A lifting deck carries 3 t spread over its 1,800 × 1,140 mm top plate. This member stiffens the plate's short edge from below.

- It lies flush with the 1,140 mm edge. At both corners it meets a member along the long edge, 50 mm wide and 25 mm high, cut at 45°.
- The plate overhangs its last support by 120 mm. This member takes half of that strip's load, about 1 kN spread along it.
- A safety strip 14 mm wide and 7 mm thick is stuck underneath, 6 mm in from the edge. It needs a flat face.
- With the deck down, 35.5 mm is free between the plate and the roof below. Keep 3 mm clear under the strip.
- Dry indoor air; 120 a year.

Height is the tight dimension: 35.5 mm less the 7 mm strip and 3 mm of air leaves 25.5 mm. I use 50 × 25 × 3 mm hollow section in S355, laid flat, which also matches the members it meets.

If the tube carried its 1 kN alone between the long members, the moment would be 1,000 × 1.09 / 8 = 136 N m. With a section modulus of about 3,000 mm³, the stress is 45 MPa. The plate welded on top lowers it further.

The tube is sawn to 1,140 mm over its long side, with a 45° mitre at each end. The mitres close the corners without caps and let the safety strip run round on one level.

The section's corner radius is 6 mm, so its flat underside begins exactly where the strip does. A solid bar would be stiffer, but much heavier to lift.

CAD program (OpenSCAD, mm):

```openscad
// Deck end.

$fn = 96;

DECK_Y = 570;
FRAME_W = 50;
FRAME_H = 25;
FRAME_WALL = 3;

w = FRAME_W;
h = FRAME_H;
wall = FRAME_WALL;
length = 2 * DECK_Y;

module rounded_rectangle(w, h, r) {
    offset(r = r)
        square([w - 2 * r, h - 2 * r], center = true);
}

// Cold-formed hollow section, corner radius twice the wall.
module box_section(w, h, wall) {
    difference() {
        rounded_rectangle(w, h, 2 * wall);
        rounded_rectangle(w - 2 * wall, h - 2 * wall, wall);
    }
}

// The section runs past both ends, and the mitres trim it to length.
intersection() {
    rotate([90, 0, 90])
        linear_extrude(height = length + w, center = true)
            box_section(w, h, wall);
    linear_extrude(height = 2 * h, center = true)
        polygon([
            [-length / 2 + 1.5 * w, -w],
            [length / 2 - 1.5 * w, -w],
            [length / 2 + w / 2, w],
            [-length / 2 - w / 2, w]
        ]);
}
```
